A drone's body has two flat frame plates with a removable cover over the upper one. One kind of spacer is wanted for both gaps.

1. Eight pieces hold the plates apart; the gap is 46 mm.
2. Three stand on the upper plate and carry the cover, whose inner face is also 46 mm above that plate.
3. The plates are 1.9 mm thick and take M3 x 8 screws through 3.4 mm holes. The cover is 1.6 mm thick and is held by M3 x 8 thumb screws, which are undone often.
4. Screw tension reaches about 1.5 kN.
5. The spacers stand in damp air with some spray mist.
6. Needed: 1,100 a year.

Both gaps are 46 mm, so one turned pillar with the same thread in each end does both jobs, and nobody can fit it upside down.

The M3 threads are 9 mm deep. A screw through the plate enters 6.1 mm and a thumb screw through the cover 6.4 mm, so neither reaches the end of its thread. The drill goes 2.5 mm deeper to leave room for the tap.

The diameter is 7.938 mm, the size of 5/16 inch bar. Round an M3 thread that leaves about 42 mm2 of metal, and 1.5 kN stresses it to 35 MPa, which is little for 6061-T6. Aluminium also holds a thread that is used often better than a plastic spacer would. A 0.4 mm chamfer takes the burr off both ends, so that they seat flat.

CAD program (OpenSCAD, mm):

```openscad
// Post.

$fn = 96;

CORE = 2.5;  // tap drill
DRILL_POINT = 140;
TAP_ROOM = 2.5;  // blind holes are drilled so much deeper than their threads
GAP = 46;  // between the plates
POST_D = 7.938;
POST_THREAD = 9;
POST_CHAMFER = 0.4;
eps = 0.01;

length = GAP;
d = POST_D;
size = 3;

// A blind tapped hole from z = 0 down.
module tapped(d, core, thread, depth) {
    rotate_extrude()
        polygon([
            [0, eps],
            [0, -depth - core / 2 / tan(DRILL_POINT / 2)],
            [core / 2, -depth],
            [core / 2, -thread],
            [d / 2, -thread],
            [d / 2, eps]
        ]);
}

// A cylinder from z = 0 up, with both ends chamfered.
module chamfered_cylinder(d, h, c) {
    rotate_extrude()
        polygon([
            [0, 0],
            [d / 2 - c, 0],
            [d / 2, c],
            [d / 2, h - c],
            [d / 2 - c, h],
            [0, h]
        ]);
}

difference() {
    chamfered_cylinder(d, length, POST_CHAMFER);
    translate([0, 0, length])
        tapped(size, CORE, POST_THREAD, POST_THREAD + TAP_ROOM);
    rotate([180, 0, 0])
        tapped(size, CORE, POST_THREAD, POST_THREAD + TAP_ROOM);
}
```
